This ring joins a clear dome to the tube of an underwater hull and carries what hangs on the bow, at 1.5 MPa outside pressure in sea water; 20 are needed a year, as light as possible. Measured aft from the dome's centre, it meets the dome's 180 mm flange at 14 mm on a 166 x 3 O-ring, a retaining ring threaded M184 x 2 that ends at 33, a 152 mm bulkhead at 70 that enters from the front (four M4 screws on 143 mm, two M4 earth screws at the top), and a 170 x 162 mm tube that starts at 132. Outside, saddles rolled to 186 mm are strapped on at 94 over 4 mm pins at the keel and 100° either side of it, two M6 frame screws enter at 76, 47° either side of the keel, and lamp bosses with 17 mm wire ways are welded on level with the axis at 57.

Thread, seal face and tube socket must share one axis, so I turn the piece from thick 6061-T6 tube. The lamp bosses are welded on before the dome's seat, its groove and the M184 thread are cut, because welding would pull them out of true.

One inward shoulder, 12 mm thick with a 132 mm bore, does three jobs: it seats the bulkhead, stiffens the ring, and gives the M6 frame screws metal to bite in without reaching the dry space. The front bore is 154 mm, so the bulkhead passes. Behind the seal face it opens in steps to 168 and 174 mm to save weight. The 6 mm wall left there carries 1.5 x 186 / 12 = 23 MPa. Aft of the shoulder the wall is 9.5 mm, so the blind pin holes, 5 mm deep, end about 3 mm short of the inside. A 6 mm socket centres the tube for welding.

The model, in FreeCAD:

```python
"""Bow section; z runs aft from the dome's centre, and +y points down, to the keel."""

import FreeCAD as App
import Part
from FreeCAD import Vector
from math import cos, radians, sin, sqrt

PITCH = {1.6: 0.35, 2.5: 0.45, 3: 0.5, 4: 0.7, 6: 1.0, 8: 1.25}  # ISO metric coarse
GROOVE = {1.5: (1.2, 2.0), 2: (1.5, 2.7), 2.5: (2.0, 3.3), 3: (2.4, 4.0), 3.5: (2.75, 4.8)}  # O-ring cord: depth, width, ISO 3601-2
PIN_FIT = 0.02  # a dowel's hole is reamed so much under size
LEAD = 0.5  # lead-in chamfer
LEG_ANGLE = 47
CRADLE_THREAD = 10.5  # an M6 screw holds each bow cradle to the bow section's shoulder, and takes a knock from ahead or astern
HULL_D = 170
DOME_SEAT_Y = 14
DOME_SEAL = 166, 3  # O-ring
RING_Y = (2, 33)
RING_THREAD = (184, 2)
BOW_D, BOW_END_Y, BOW_BORE = 186, 138, 154
BULKHEAD_Y, BULKHEAD_PCD, SHOULDER_BORE, SHOULDER_L, BOW_AFT_BORE = 70, 143, 132, 12, 167
BOW_RECESSES = (168, 26), (174, 37)  # diameter, start: they lighten the bow, whose weight goes lower as ballast
SOCKET_L, SOCKET_D = 6, HULL_D + 0.3  # the hull tube lies in sockets
EARTH_ANGLE = 9
EARTH_THREAD = 8
BOSS_HOLE_D = 17  # wire way through the wall behind a boss; it clears the tap
BOW_BAND_Y = 94
LOCATOR_D = 4
LOCATOR_DEPTH = 5
LAMP_Y = 57
UPRIGHT_SADDLE_ANGLE = 100
SIDES = 1, -1  # port, starboard

X, Y, Z = Vector(1, 0, 0), Vector(0, 1, 0), Vector(0, 0, 1)


def rad(size):
    """A rounded corner, where a plain number is a chamfer."""
    return "round", size


def turned(*points):
    """A round piece, from its half section through (diameter, z) or (diameter, z, corner); such corners are square."""
    corners = [Vector(p[0] / 2, 0, p[1]) for p in points]
    outline = []  # the points of each corner: one if sharp, two if chamfered, three if rounded
    for i, (p, point) in enumerate(zip(corners, points)):
        if len(point) < 3:
            outline.append([p])
            continue
        rounded = isinstance(point[2], tuple)
        size = point[2][1] if rounded else point[2]
        back = (corners[i - 1] - p).normalize()
        ahead = (corners[(i + 1) % len(corners)] - p).normalize()
        start, end = p + back * size, p + ahead * size
        if rounded:
            outline.append([start, p + (back + ahead) * (size * (1 - sqrt(0.5))), end])
        else:
            outline.append([start, end])
    edges = []
    for i, corner in enumerate(outline):
        edges.append(Part.LineSegment(outline[i - 1][-1], corner[0]).toShape())
        if len(corner) == 2:
            edges.append(Part.LineSegment(*corner).toShape())
        elif len(corner) == 3:
            edges.append(Part.Arc(*corner).toShape())
    return Part.Face(Part.Wire(edges)).revolve(Vector(0, 0, 0), Z, 360)


def annulus(inner, outer, z0, z1):
    return turned((inner, z0), (outer, z0), (outer, z1), (inner, z1))


def face_groove(seal, z0, z1):
    """The groove of an O-ring in a face; its inner wall carries the ring against the depth."""
    bore, cord = seal
    return annulus(bore, bore + 2 * GROOVE[cord][1], z0, z1)


def relief(thread):
    return thread[0] - 1.5 * thread[1]


def polar(r, angle):
    """A point at an angle from +y toward +x."""
    return r * sin(radians(angle)), r * cos(radians(angle))


def turn(axis, angle):
    return App.Placement(Vector(0, 0, 0), App.Rotation(axis, angle))


def radial(r, z, angle=0, count=1):
    """Places on a round face, looking outward."""
    return [turn(Z, angle + k * 360 / count) * App.Placement(Vector(r, 0, z), App.Rotation(Y, 90)) for k in range(count)]


def circle_of(pcd, z, count, angle=0):
    return [App.Placement(Vector(*polar(pcd / 2, 90 - angle - k * 360 / count), z), App.Rotation()) for k in range(count)]


def tap_drill_depth(size, depth):
    return depth + 2 * PITCH[size]


def tapped_hole(size, depth):
    """A blind metric thread, with its tap drill and the drill's point."""
    core, drilled = size - PITCH[size], tap_drill_depth(size, depth)
    return turned((0, 0.5), (size, 0.5), (size, -depth), (core, -depth), (core, -drilled), (0, -drilled - 0.3 * core))


def drilled_hole(d, depth):
    """A blind hole that ends in the drill's point."""
    return turned((0, 0.5), (d, 0.5), (d, -depth), (0, -depth - 0.3 * d))


def placed(shape, places):
    return [shape.transformed(place.toMatrix()) for place in places]


CRADLE_SCREW_Y = BULKHEAD_Y + SHOULDER_L / 2
LOCATOR_HOLES = [radial(BOW_D / 2, BOW_BAND_Y, 90 - angle)[0] for angle in (0, UPRIGHT_SADDLE_ANGLE, -UPRIGHT_SADDLE_ANGLE)]
CRADLE_THREADS = [radial(BOW_D / 2, CRADLE_SCREW_Y, 90 - side * LEG_ANGLE)[0] for side in SIDES]
HULL_EARTHS = [turn(Z, side * EARTH_ANGLE) * App.Placement(Vector(0, -BULKHEAD_PCD / 2, BULKHEAD_Y), App.Rotation(Y, 180)) for side in (-1, 1)]

bow = turned((BOW_BORE, DOME_SEAT_Y, LEAD), (relief(RING_THREAD), DOME_SEAT_Y), (relief(RING_THREAD), DOME_SEAT_Y + 3), (RING_THREAD[0], DOME_SEAT_Y + 4.5),
             (RING_THREAD[0], RING_Y[1] - 3), (relief(RING_THREAD), RING_Y[1] - 3), (relief(RING_THREAD), RING_Y[1] + 1), (BOW_D, RING_Y[1] + 1, LEAD),
             (BOW_D, BOW_END_Y, 2), (SOCKET_D, BOW_END_Y, LEAD), (SOCKET_D, BOW_END_Y - SOCKET_L), (BOW_AFT_BORE, BOW_END_Y - SOCKET_L),
             (BOW_AFT_BORE, BULKHEAD_Y + SHOULDER_L, rad(2)), (SHOULDER_BORE, BULKHEAD_Y + SHOULDER_L), (SHOULDER_BORE, BULKHEAD_Y), (BOW_BORE, BULKHEAD_Y))
for d, start in BOW_RECESSES:
    bow = bow.cut(annulus(BOW_BORE - 1, d, start, BULKHEAD_Y - 1)).removeSplitter()
bow = bow.cut(face_groove(DOME_SEAL, DOME_SEAT_Y, DOME_SEAT_Y + GROOVE[DOME_SEAL[1]][0]))

holes = placed(tapped_hole(4, 8), [place * turn(X, 180) for place in circle_of(BULKHEAD_PCD, BULKHEAD_Y, 4, 45)])
holes += placed(tapped_hole(4, EARTH_THREAD), HULL_EARTHS)
holes += placed(drilled_hole(LOCATOR_D - PIN_FIT, LOCATOR_DEPTH), LOCATOR_HOLES)
holes += placed(tapped_hole(6, CRADLE_THREAD), CRADLE_THREADS)
holes += placed(Part.makeCylinder(BOSS_HOLE_D / 2, 21, Vector(0, 0, -20)), radial(BOW_D / 2, LAMP_Y, count=2))

result = bow.cut(holes).removeSplitter()
Part.show(result)
```
